A robot's top plate is bolted down onto the beams of a welded steel stand. Each bolt passes right through a beam, and this part keeps the beam from being crushed there.

- Beam: square steel tube, 140 mm outside, 6 mm wall; the bolt's axis is 30 mm off the beam's centre line
- Bolt: M20 stud, through both walls, with the top plate on the upper face and a washer of 37 mm outside diameter under the lower one
- Clamp load 50 kN; the robot pulls with up to 25 kN on each bolt
- It must stay in place when the stud is taken out; the stand is painted as a whole
- 1600 a year

The clamp load has to get from one face of the beam to the other without going through 6 mm walls, which would fold under 50 kN. A plain tube round the stud does that. It is sawn from S235 tube to 140 mm, flush with both faces, so that plate and washer bear on it directly.

The bore is 22 mm, 1 mm clear of the stud all round, which lets the top plate's holes find their place. The outside is 30 mm, well inside the 37 mm washer. That leaves π/4 × (30² − 22²) = 327 mm² of steel, and 50 kN / 327 mm² = 153 MPa, below the 235 MPa yield.

The beam is drilled 30 mm through both walls, and the sleeve is welded in at both faces. The seams lie under the plate and the washer, so they are ground flush: a bead left standing would hold both off the sleeve. What is left of the weld only keeps the sleeve in place; the clamp load doesn't pass through it. S235 welds readily to the beam and takes the same paint. Nothing needs turning.

The model, in CadQuery:

```python
"""Beam sleeve."""

import cadquery as cq

TUBE = 140
BEAM_SLEEVE = (22, 30)


def make_ring(bore, outer, length):
    """A plain ring about Z, from z = 0 up to its length."""
    return cq.Workplane("XY").circle(outer / 2).circle(bore / 2).extrude(length)


result = make_ring(*BEAM_SLEEVE, TUBE)
```
